We need one spacer that holds three kinds of circuit board above the acrylic decks of a small robot car.

Decks are 4 mm thick with 3.4 mm holes; boards are 1.6 mm thick with 3.2 mm holes. M3 x 8 screws are already in the kit. Taking the deck's top face as datum, the display board has parts hanging 7.3 mm below it, and 1.3 mm wires must pass under them. The driver board carries a 24 mm heat sink, and the next deck is 40 mm up. The nearest soldered pin stands 4.8 mm from a hole, centre to centre.

Loads are only the boards' weight and the push of plugs. Learners fit the spacers with a small spanner. Each car takes 11, so 110,000 a year.

The height has a floor and a ceiling. Hanging parts and wires need 7.3 + 1.3 = 8.6 mm; the heat sink allows 40 - 1.6 - 24 = 14.4 mm. The screws settle it: an M3 x 8 reaches 4 mm in through the deck and 6.4 mm in through the board, 10.4 mm together. At 11 mm they don't meet.

Free-cutting brass hexagon suits the number, as it needs only sawing, drilling, tapping, facing and chamfering. The M3 thread runs right through, so either end can go down. The hexagon is 4.7 mm across flats, which gives a spanner its grip and leaves 0.85 mm of wall outside the thread. Its corners reach 2.7 mm from the centre, well short of the soldered pins. A 0.4 mm chamfer takes the corners off both ends.

The part in build123d (millimetres):

```python
"""Standoff."""

import math
from build123d import *

m3 = 3
m3_core = 2.5
hex_af, hex_chamfer, standoff_h = 4.7, 0.4, 11
length = standoff_h
thread = standoff_h - 1
drilled = standoff_h

corner = hex_af / math.sqrt(3)
with BuildPart() as pillar:
    with BuildSketch():
        RegularPolygon(hex_af / 2, 6, major_radius=False)
    extrude(amount=length)
    with BuildSketch(Plane.XZ):
        Polygon((0, 0), (corner - hex_chamfer, 0), (corner + 0.1, hex_chamfer + 0.1), (corner + 0.1, length - hex_chamfer - 0.1), (corner - hex_chamfer, length), (0, length), align=None)
    revolve(axis=Axis.Z, mode=Mode.INTERSECT)
    with Locations(Pos(0, 0, length), Rot(180, 0, 0)):
        CounterBoreHole(m3_core / 2, m3 / 2, thread, drilled)

result = pillar.part
```
